A small field robot has a welded chassis. At each corner an upright joins the upper rail to a lower leg, and a bolted end frame hangs on it. Heights are from the floor.
- The upper rail is round tube, 22 mm outside, horizontal, with its axis at 470 mm. It ends at the upright in a square corner.
- The lower leg is the same tube. It starts at 265 mm and leans 22° outward, toward the robot's end.
- Two M8 bolts cross the upright from side to side, at 445 and 400 mm. Each runs in a separate sleeve, 12 mm outside and 22 mm long, that is welded in.
- The end frame puts up to 65 Nm of lengthwise bending into the upright.
- It lives outdoors.
- 40 a year.

The upright continues the line of its two neighbours, so it is the same 22 mm tube, with a 2 mm wall in S235. It is sawn to 205 mm on its axis.

The top is mitred at 45° for the corner with the rail. The foot is cut at 11°, half of the leg's 22°, so both tubes show the same oval at the joint and the weld has no step.

Two 12.1 mm holes go right through, 25 and 70 mm below the rail's axis. They let the 12 mm sleeves slide in, and the sleeves then take the bolts' clamping, which would flatten a bare tube. The holes run crosswise, so for lengthwise bending they lie at the neutral axis and cost only about a tenth of the stiffness. The stress there is 65,000 / 520 = 125 MPa, about half of the steel's yield.

A 4 mm hole through one side wall, 150 mm below the rail's axis, is a vent. Rail, uprights and legs become one closed run of tube when the last sleeve is welded in, and without a vent the hot air would blow out through that weld. The hole lies at the neutral axis too, and is plugged after painting.

CAD program (build123d, mm):

```python
"""Post. Its origin is on the upper rail's axis; z points down, and x toward the robot's end."""

import math
from build123d import *

sin = lambda degrees: math.sin(math.radians(degrees))
cos = lambda degrees: math.cos(math.radians(degrees))
X, Y, Z = Vector(1, 0, 0), Vector(0, 1, 0), Vector(0, 0, 1)
STEEL_T = 3
CLEAR = {3: 3.4, 4: 4.5, 5: 5.5, 6: 6.6, 8: 9, 10: 11, 16: 17}
FORK_GAP = 1
FRAME_X, TUBE_D, TUBE_WALL = 146, 22, 2
FORK_X = FRAME_X + FORK_GAP
RAIL_Z = 470
POST_Y, KNEE_Z, RAKE_ANGLE, POST_BOLTS = 440, 265, 22, (445, 400)
SILL_W, SILL_H, SILL_Z, SILL_FROM, SILL_TO, SILL_DRAIN = 25, 40, 138, -560, 492, -517
SILL_TOP = SILL_Z + SILL_H
RAKE_L = (KNEE_Z - SILL_TOP) / cos(RAKE_ANGLE)
CRUSH_PLAY = 0.1
WELD_CHAMFER = 1.2
CRUSH_TUBES = {"Rail sleeve": (10, SILL_H), "Low sleeve": (10, SILL_W), "Post sleeve": (12, TUBE_D)}  # welded in where bolts cross a tube
CRUSH_HOLE = {name: d + CRUSH_PLAY for name, (d, _) in CRUSH_TUBES.items()}
CHEEK_X = 265
CHEEK_FROM = FORK_X + STEEL_T
CHEEK_W = CHEEK_X - STEEL_T - CHEEK_FROM
STRUT = 16
STRUT_LEAN = 30
STRUT_L = CHEEK_W / sin(STRUT_LEAN)
LOW_BOLTS = (-532, -502)
VENT_D = 4  # in tubes that are welded shut
VENT_AT = 150  # below the upper rail's axis
BATTERY_FRONT = -410
BATTERY_STEPS = ((25, 23), (35, 63))  # its near face steps back twice: how far from the front, above what height
BED_FRONT = BATTERY_FRONT + BATTERY_STEPS[0][0] + 1
HOLD_BOLTS = (-290, -170)
TRAY_BOLTS = (130, 370)
BASE_BOLT_YS = (*HOLD_BOLTS, *TRAY_BOLTS, BED_FRONT - 16)


def at(point, z=Z, x=None):
    """The place with its origin at point and its z and x axes as given."""
    x = x or (X if abs(Vector(z).X) < 0.9 else Y)
    return Plane(point, x, z).location


def pierce(places, d, depth):
    """Holes that reach depth to both sides of each place."""
    with Locations(*places):
        Cylinder(d / 2, 2 * depth, mode=Mode.SUBTRACT)


def tube_section(d=TUBE_D, wall=TUBE_WALL):
    with BuildSketch() as sketch:
        Circle(d / 2)
        Circle(d / 2 - wall, mode=Mode.SUBTRACT)
    return sketch.sketch


def box_section(w, h):
    with BuildSketch() as sketch:
        RectangleRounded(w, h, 1.5 * TUBE_WALL)
        RectangleRounded(w - 2 * TUBE_WALL, h - 2 * TUBE_WALL, 0.5 * TUBE_WALL, mode=Mode.SUBTRACT)
    return sketch.sketch


def sawn(section, length, start=0, end=0):
    """A length of tube along z, with mitres that rise toward +x."""
    extrude(Pos(0, 0, -50) * section, length + 100)
    split(bisect_by=Plane((0, 0, 0), z_dir=(-sin(start), 0, cos(start))), keep=Keep.TOP)
    split(bisect_by=Plane((0, 0, length), z_dir=(-sin(end), 0, cos(end))), keep=Keep.BOTTOM)


TUBES = {  # section, length, mitres
    "Top rail": (None, 2 * POST_Y, -45, 45),
    "Post": (None, RAIL_Z - KNEE_Z, -45, -RAKE_ANGLE / 2),
    "Rake": (None, RAKE_L, RAKE_ANGLE / 2, RAKE_ANGLE),
    "Crossbar": (None, 2 * (CHEEK_X - STEEL_T), 0, 0),
    "Bottom rail": ((SILL_W, SILL_H), SILL_TO - SILL_FROM, 0, 0),
    "Cross member": ((SILL_W, SILL_H), 2 * (FRAME_X - SILL_W), 0, 0),
    "Strut": ((STRUT, STRUT), STRUT_L, STRUT_LEAN - 90, STRUT_LEAN - 90),
}
TUBE_HOLES = {  # place along the tube, direction, diameter
    "Post": [(RAIL_Z - z, Y, CRUSH_HOLE["Post sleeve"]) for z in POST_BOLTS],
    "Bottom rail": [(SILL_DRAIN - SILL_FROM, Y, CLEAR[6]), *[(y - SILL_FROM, Y, CRUSH_HOLE["Rail sleeve"]) for y in BASE_BOLT_YS],
                    *[(y - SILL_FROM, X, CRUSH_HOLE["Low sleeve"]) for y in LOW_BOLTS]],
    "Cross member": [(FRAME_X - SILL_W, X, VENT_D)],
}
name = "Post"

box, length, start, end = TUBES[name]
with BuildPart() as piece:
    sawn(box_section(*box) if box else tube_section(), length, start, end)
    for z, way, d in TUBE_HOLES.get(name, []):
        pierce([at((0, 0, z), way)], d, SILL_H)
        if box and d in CRUSH_HOLE.values():  # the sleeve's weld lies in a chamfer, and is dressed flush
            with Locations(*[at(Z * z + face * box[way == Y] / 2, face) for face in (way, -way)]):
                CounterSinkHole(d / 2, d / 2 + WELD_CHAMFER, TUBE_WALL, 90)
    pierce([at((0, TUBE_D / 2, VENT_AT), Y)], VENT_D, TUBE_D / 2)  # the vent, through one wall; it is plugged after painting

result = piece.part
```
